Water, oil and stray magnetic fields must be kept from a magnetic encoder at the rear of a servo motor, and this cover does it. It lies on a flat aluminium seat, sunk 1 mm inside a rim that is 77.3 mm across its flats. In each quarter the rim cuts inwards: beyond 25 mm both ways, and beyond x = 30.1 with y = 16.0, turned by quarters. Measured from the axis and the seat, M2.5 threads stand at (34.8, 11.9) and its quarter turns, an O-ring of 66 mm bore and 1.5 mm cord stands 0.35 mm proud, and a connector reaches 1.8 mm up within a radius of 18.5 mm. 50,000 are needed a year.

Steel is the choice because it shields the sensor as well as closing the chamber; aluminium or plastic would only close it. I take 1 mm DC01, embossed, trimmed and pierced in a press, then powder coated. At that thickness its flat edge ends level with the rim.

A flat sheet would hit the connector, which stands 1.8 mm above the seat. So the middle is raised by 3.3 mm, with a foot 60 mm across, and 1.5 mm stays free over the connector. The foot ends inside the O-ring, which therefore meets flat sheet all round.

The outline follows the rim with 0.4 mm of play, including the four stepped corners. Four 2.9 mm holes take the M2.5 screws.

The model, in CadQuery:

```python
"""Encoder cover.

z runs rearwards along the motor's axis from its mounting face, so the seat, on the rear bracket, lies at z = 86.6.
"""

import math
import cadquery as cq

FRAME = 80
HALF = FRAME / 2
HOUSING_L = 73
FLAT, EDGE_R, ROOT_R, CHANNEL_DRAFT = 26.1, 3, 6.5, 1.5  # half a flat, and the corner channels between the flats
BRACKET_END, BRACKET_DRAFT = 87.6, 1
RECESS_WALL, RECESS_FLOOR, RECESS_R, RECESS_EDGE_R = 17.4, 31.5, 4, 2
RIM = 1.1
COVER_T = 1
COVER_PLAY = 0.4
COVER_Z = BRACKET_END - COVER_T
COVER_SCREW = (34.8, 11.9)
LENGTH = 90.9
DOME_R, DOME_BEND = 30, 2
CLEAR = {2: 2.2, 2.5: 2.9, 3: 3.4, 4: 4.5}


def tan(degrees):
    return math.tan(math.radians(degrees))


def turned(point, degrees):
    c, s = math.cos(math.radians(degrees)), math.sin(math.radians(degrees))
    return (point[0] * c - point[1] * s, point[0] * s + point[1] * c)


def pinwheel(point):
    return [turned(point, 90 * k) for k in range(4)]


COVER_SCREWS = pinwheel(COVER_SCREW)


def body_outline(inset, z, height):
    """The square with its four corner channels, as a prism; inset moves all of it in."""
    lean, side = tan(CHANNEL_DRAFT), HALF - inset
    flat = FLAT - inset * math.hypot(1, lean) + inset * lean
    root = (flat + side * lean) / (1 + lean)
    quarter = [(side, flat), (root, root), (flat, side)]
    return (
        cq.Workplane("XY", origin=(0, 0, z))
        .polyline([turned(c, 90 * k) for k in range(4) for c in quarter])
        .close()
        .extrude(height)
        .edges("|Z exc (>X or <X or >Y or <Y)")
        .fillet(ROOT_R + inset)
        .edges("|Z and (>X or <X or >Y or <Y)")
        .fillet(EDGE_R - inset)
    )


def rear_outline(inset, z, height):
    """The body's outline less the four recesses of the bracket's screws."""
    wall, floor = RECESS_WALL - inset, RECESS_FLOOR - inset
    recess = (
        cq.Workplane("XY", origin=(floor, wall, z))
        .box(HALF, HALF, height, centered=False)
        .edges("|Z and <X and <Y")
        .fillet(RECESS_R + inset)
    )
    outline = body_outline(inset, z, height)
    for k in range(4):
        outline = outline.cut(recess.rotate((0, 0, 0), (0, 0, 1), 90 * k))

    def is_corner(edge):
        at = edge.Center()
        return any(
            (abs(y - wall) < 1e-4 and x > HALF - inset - 1e-4) or (abs(x - floor) < 1e-4 and y > FLAT - inset)
            for x, y in pinwheel((at.x, at.y))
        )

    return outline.edges("|Z").filter(is_corner).fillet(max(RECESS_EDGE_R - inset, 0.6))


def dome(t):
    """All that lies below one face of the cover: the outer (t = 0), or the inner (t = COVER_T)."""
    top, seat = LENGTH - t, BRACKET_END - t
    foot = DOME_R - t * tan(22.5)
    bend = foot - (LENGTH - BRACKET_END)
    bend_leg, foot_leg = (DOME_BEND + COVER_T - t) * tan(22.5), (COVER_T + t) * tan(22.5)
    slope = math.sqrt(0.5)
    return (
        cq.Workplane("XZ")
        .moveTo(0, top)
        .lineTo(bend - bend_leg, top)
        .tangentArcPoint((bend + bend_leg * slope, top - bend_leg * slope), relative=False)
        .lineTo(foot - foot_leg * slope, seat + foot_leg * slope)
        .tangentArcPoint((foot + foot_leg, seat), relative=False)
        .lineTo(FRAME, seat)
        .lineTo(FRAME, 0)
        .lineTo(0, 0)
        .close()
        .revolve(360, (0, 0, 0), (0, 1, 0))
    )


inset = RIM + COVER_PLAY + (BRACKET_END - HOUSING_L) * tan(BRACKET_DRAFT)
cover = rear_outline(inset, COVER_Z - 1, LENGTH - COVER_Z + 2).intersect(dome(0)).cut(dome(COVER_T))
cover = (
    cover.copyWorkplane(cq.Workplane("XY", origin=(0, 0, BRACKET_END)))
    .pushPoints(COVER_SCREWS)
    .hole(CLEAR[2.5], COVER_T)
)

result = cover
```
